Behind the cargo bay the pod tapers to an empty tail. Its 1.5 mm skin has no support from the bay's rear wall at x 1,402 to the end wall at x 2,478, and it flaps and dents. Add one support with its front face at x 2,000 (from the spinner's tip).

There the skin's inside is 112 mm to each side and its belly lies at z 439 above the ground, rising 3° outward, with lower corners of about 52 mm radius. A glued keel strip, 25 wide and 0.5 thick, runs along the belly. The fuselage's deck is at z 609 and must not be touched when the pod is lifted on.

Air pressure is up to 1.5 kPa, and people will grip the pod here. It falls with the pod, so keep it light and simple. Thirty a year.

One ring halves the problem: the free lengths of skin become about 600 and 470 mm. The loads are hands and air, so 6 mm birch plywood, cut by laser and glued in, is ample.

The outline follows the skin's inside with 0.1 mm for glue at the ring's rear face. The pod narrows aft and the laser cuts the edge square, so the gap opens to about 1 mm at the front face: glue it with thickened epoxy, which fills that wedge. The top is a straight bar at z 600, which leaves 9 mm to the deck above, so the pod can be lifted home without touching.

A window of 164 × 99 mm with 10 mm corners takes out the middle. It leaves 25 mm at the top, just under 30 at the sides and about 36 at the belly. The top bar closes the ring and keeps the two sides from being squeezed together where people lift.

A shallow notch, 26 mm wide, at the bottom lets the keel strip run through in one piece.

CAD program (CadQuery, mm):

```python
"""Pod former, the ring in the pod's tail, drawn flat: x runs across from the pod's middle, y is the height above the ground (the brief's z),
and z runs aft from the front face, which stands at the brief's x 2,000."""

import math
import cadquery as cq

PLY = 6
BOND = 0.1
NOSE_X, TAIL_X = 352, 2490
HULL_WALL, CROWN = 1.5, 3
HULL_WIDTH = [(NOSE_X, 150), (459, 154), (620, 163), (780, 168), (1500, 168), (1750, 149), (2000, 114), (2250, 77), (TAIL_X, 43)]
HULL_BOTTOM = [(NOSE_X, 377), (620, 372), (790, 370), (808, 370), (828, 380), (850, 406), (878, 431), (925, 444), (990, 446), (1075, 438),
               (1156, 417), (1240, 386), (1300, 373), (1500, 383), (1750, 402), (2000, 437), (2250, 483), (TAIL_X, 535)]
HULL_BILGE = [(NOSE_X, 82), (620, 74), (790, 62), (900, 32), (1130, 32), (1300, 62), (1750, 62), (2000, 54), (2250, 42), (TAIL_X, 28)]
SEAM_STRIP = (25, 0.5)
POD_FORMER_X = 2000


def sin(degrees):
    return math.sin(math.radians(degrees))


def cos(degrees):
    return math.cos(math.radians(degrees))


def tan(degrees):
    return math.tan(math.radians(degrees))


def fair(rows, x):
    """The value at x on a smooth curve that passes through the rows and never overshoots them."""
    xs, vs = [r[0] for r in rows], [r[1] for r in rows]
    rates = [(d - c) / (b - a) for a, b, c, d in zip(xs, xs[1:], vs, vs[1:])]
    inner = [2 * p * q / (p + q) if p * q > 0 else 0 for p, q in zip(rates, rates[1:])]
    slopes = [(3 * rates[0] - inner[0]) / 2, *inner, (3 * rates[-1] - inner[-1]) / 2]
    if not xs[0] < x < xs[-1]:
        k = 0 if x <= xs[0] else -1
        return vs[k] + slopes[k] * (x - xs[k])
    k = sum(a <= x for a in xs) - 1
    h = xs[k + 1] - xs[k]
    t = (x - xs[k]) / h
    return (1 + 2 * t) * (1 - t) ** 2 * vs[k] + t * (1 - t) ** 2 * h * slopes[k] + t * t * (3 - 2 * t) * vs[k + 1] + t * t * (t - 1) * h * slopes[k + 1]


def rise(rows, x):
    return fair(rows, x + 0.5) - fair(rows, x - 0.5)


def hull_half(x, inset):
    """Half the hull's width at x, inside the given inset."""
    return fair(HULL_WIDTH, x) - inset * math.hypot(1, rise(HULL_WIDTH, x))


def hull_seam(x, inset):
    """The height of the bottom seam at x, inside the given inset."""
    return fair(HULL_BOTTOM, x) + inset * math.hypot(1, rise(HULL_BOTTOM, x))


def hull_section(x, thickness, top, inset=HULL_WALL + BOND):
    """The room inside the fuselage for a flat frame from x aft; top cuts it off level."""
    faces = (x, x + thickness)
    half = min(hull_half(at, inset) for at in faces)
    seam = max(hull_seam(at, inset) for at in faces)
    radius = max(max(fair(HULL_BILGE, at) for at in faces) - inset, 8)
    y, z = half - radius, seam + (half - radius) * tan(CROWN) + radius / cos(CROWN)
    start, middle, end = [(y + radius * sin(a), z - radius * cos(a)) for a in (CROWN, 45, 90)]
    return (
        cq.Workplane("XY")
        .moveTo(-half, top)
        .lineTo(half, top)
        .lineTo(*end)
        .threePointArc(middle, start)
        .lineTo(0, seam)
        .lineTo(-start[0], start[1])
        .threePointArc((-middle[0], middle[1]), (-end[0], end[1]))
        .close()
    )


def strip_notch(x, thickness):
    half = SEAM_STRIP[0] / 2 + 0.5
    seat = max(hull_seam(at, HULL_WALL + 2 * BOND + SEAM_STRIP[1]) for at in (x, x + thickness)) + half * tan(CROWN)
    return cq.Workplane("XY").center(0, seat - 10).rect(2 * half, 20).extrude(thickness)


def pod_window(x, y, thickness, radius=10):
    """A round-cornered window between two ranges."""
    return (
        cq.Workplane("XY")
        .center(sum(x) / 2, sum(y) / 2)
        .rect(x[1] - x[0], y[1] - y[0])
        .extrude(thickness)
        .edges("|Z")
        .fillet(radius)
    )


result = (
    hull_section(POD_FORMER_X, PLY, top=600)
    .extrude(PLY)
    .cut(strip_notch(POD_FORMER_X, PLY))
    .cut(pod_window((-82, 82), (476, 575), PLY))
)
```
